The tail of our drone must slide off its boom for transport and go back on square, without tools. Design the fitting that stays in the tail and grips the boom.

The boom is a carbon tube, 20 mm outside with a 1 mm wall. Take its axis and the fitting's middle as datum. A 3 mm steel pin, 24 mm long, crosses the boom level, 7.5 mm ahead of the middle. An M3 x 40 thumb screw passes crosswise 10.5 mm below the axis, through a groove in the boom. Its head must stay outside the tail's fairing, which is 25.6 mm to the left there.

The fin's carbon strip, 6 mm wide and 3 mm thick, starts 6 mm aft and 13 mm above, and leans back 32° from upright.

The fairing leaves 27 mm below the axis and 32 mm above. A side load of 11 N acts 104 mm above the boom, and a gust on the stabiliser can add a twist of 1.3 N·m. We build 2,000 a year.

Squareness comes from the pin and grip from the screw, so the two jobs stay apart. Together the loads twist the joint with 11 × 0.104 + 1.3 = 2.4 N·m. Two notches, open to the front, take the pin's ends and resist that with about 111 N each. A chamfered mouth leads the pin in.

The body is a ring, 24 mm long with a 2 mm wall, slit 2 mm wide underneath. The thumb screw draws its jaws together. An 8 mm boss carries the screw out to 27 mm on the left, and an M3 heat-set insert sits behind a shoulder in the far jaw, where the screw pulls it against plastic.

A channel on top, with 2.4 mm walls, takes the strip. It is open to the front, so the strip can be laid in with glue.

Glass-filled nylon is stiff enough for thin jaws and moulds all this in one piece. Moulding draft would make the bore grip only in the middle, so it is moulded small and reamed to 20.1 mm.

The part in OpenSCAD (millimetres):

```openscad
// Tail collar. A slit clamp, y up and z aft. The thumb screw draws it shut on the boom, and two notches take the boom's pin

$fn = 96;
eps = 0.01;

BOND = 0.1;  // room for glue round the strip, and play of the pin in its notches
SLIDE = 0.2;  // how far the jaws' relief lies outside the bore
BOOM_D = 20;
BOOM_Z = 31;
BOOM_FRONT = 470;
BOOM_L = 600;
BOOM_END = BOOM_FRONT + BOOM_L;
BOOM_PIN_D = 3;
TAIL_PIN_Y = 1044.5;
FIN_STRIP_FROM = [1058, 44];  // its lower end lies in the collar's channel
FIN_STRIP_LEAN = 32;
FIN_STRIP = [240, 3, 6];
FOOT_TOP = 60;  // that channel
FOOT_WALL = 2.4;
FOOT_CHEEK = 5;
COLLAR_Y = 1052;
COLLAR_L = 24;
COLLAR_BORE = BOOM_D + 0.1;
COLLAR_WALL = 2;
COLLAR_BOSS = 8;
COLLAR_REACH = 27;
COLLAR_SLIT = 2;
COLLAR_RELIEF = 13;
COLLAR_EAR = 12;
CLAMP_DROP = 10.5;  // the clamp screw passes under the boom, through a groove in it
CLAMP_HOLE = 3.2;
INSERT_D = 4;  // M3 heat-set insert
INSERT_L = 4;
DRAFT = 0.6;

bore = COLLAR_BORE / 2;
outer = BOOM_D / 2 + COLLAR_WALL;
half = COLLAR_L / 2;

// A cylinder or cone along the clamp screw's axis, from x to x.
module bar(d1, d2, start, end) {
    translate([start, -CLAMP_DROP, 0])
        rotate([0, 90, 0])
            cylinder(d1 = d1, d2 = d2, h = end - start);
}

// A rounded block standing on y = low, drafted both ways from z = 0.
module drafted_block(width, low, r, h, draft) {
    for (way = [0, 1])
        mirror([0, 0, way])
            hull()
                for (x = [r - width / 2, width / 2 - r], y = [low + r, low + bore - r])
                    translate([x, y, 0])
                        cylinder(r1 = r, r2 = r - h * tan(draft), h = h);
}

// The channel on the collar in which the fin's strip is bonded, open to the front
module spar_foot() {
    half = FIN_STRIP[2] / 2 + BOND / 2;
    back = -FIN_STRIP[1] / 2;
    outer = half + FOOT_WALL;
    heel = back - FOOT_WALL;
    lip = back + FOOT_CHEEK;
    difference() {
        translate([0, FIN_STRIP_FROM[1] - BOOM_Z, FIN_STRIP_FROM[0] - COLLAR_Y])
            rotate([FIN_STRIP_LEAN - 90, 0, 0])
                translate([0, 0, -6])
                    linear_extrude(40)
                        polygon([
                            [-outer, heel], [outer, heel],
                            [outer - 0.2, lip], [half + 0.1, lip], [half, back],
                            [-half, back], [-half - 0.1, lip], [0.2 - outer, lip]
                        ]);
        translate([0, FOOT_TOP - BOOM_Z, BOOM_END - COLLAR_Y])
            rotate([-atan(0.02), 0, 0])
                translate([-30, 0, -30])
                    cube(60);
    }
}

// The clamp screw's way through both jaws, and the seat of its M3 insert behind a shoulder in the far one.
module collar_holes() {
    start = COLLAR_EAR - INSERT_L;
    bar(CLAMP_HOLE + 2 * (start + COLLAR_REACH) * tan(DRAFT), CLAMP_HOLE, -COLLAR_REACH - eps, start + eps);
    bar(INSERT_D, INSERT_D, start, COLLAR_EAR + eps);
}

difference() {
    union() {
        rotate_extrude()
            polygon([[0, -half], [outer - 0.1, -half], [outer + 0.1, 0], [outer - 0.1, half], [0, half]]);
        // the jaws
        drafted_block(COLLAR_RELIEF + 2 * (COLLAR_WALL + SLIDE), -bore - COLLAR_WALL - 2 * SLIDE, 2, half, DRAFT);
        bar(COLLAR_BOSS, COLLAR_BOSS, -COLLAR_REACH, COLLAR_EAR);
        spar_foot();
    }

    // moulded with draft, and then reamed
    rotate_extrude()
        polygon([
            [0, -half - eps], [bore + 0.5 + eps, -half - eps],
            [bore, 0.5 - half], [bore, half - 0.5],
            [bore + 0.5 + eps, half + eps], [0, half + eps]
        ]);

    // leaves no knife edge where the screw's hole meets the bore
    drafted_block(COLLAR_RELIEF, -bore - SLIDE, 0.8, half + eps, -DRAFT);

    // the slit, drafted both ways
    rotate([90, 0, 0])
        linear_extrude(BOOM_D)
            polygon([
                [COLLAR_SLIT / 2 + 0.2, -half - eps], [COLLAR_SLIT / 2, 0], [COLLAR_SLIT / 2 + 0.2, half + eps],
                [-COLLAR_SLIT / 2 - 0.2, half + eps], [-COLLAR_SLIT / 2, 0], [-COLLAR_SLIT / 2 - 0.2, -half - eps]
            ]);

    // the pin's notches
    rotate([90, 0, 90])
        linear_extrude(2 * BOOM_D, center = true) {
            hull()
                for (y = [-half - eps, TAIL_PIN_Y - COLLAR_Y])
                    translate([0, y])
                        circle(d = BOOM_PIN_D + BOND);
            translate([0, -half])
                circle(BOOM_PIN_D / 2 + 1, $fn = 4);  // lead-in
        }

    collar_holes();
}
```
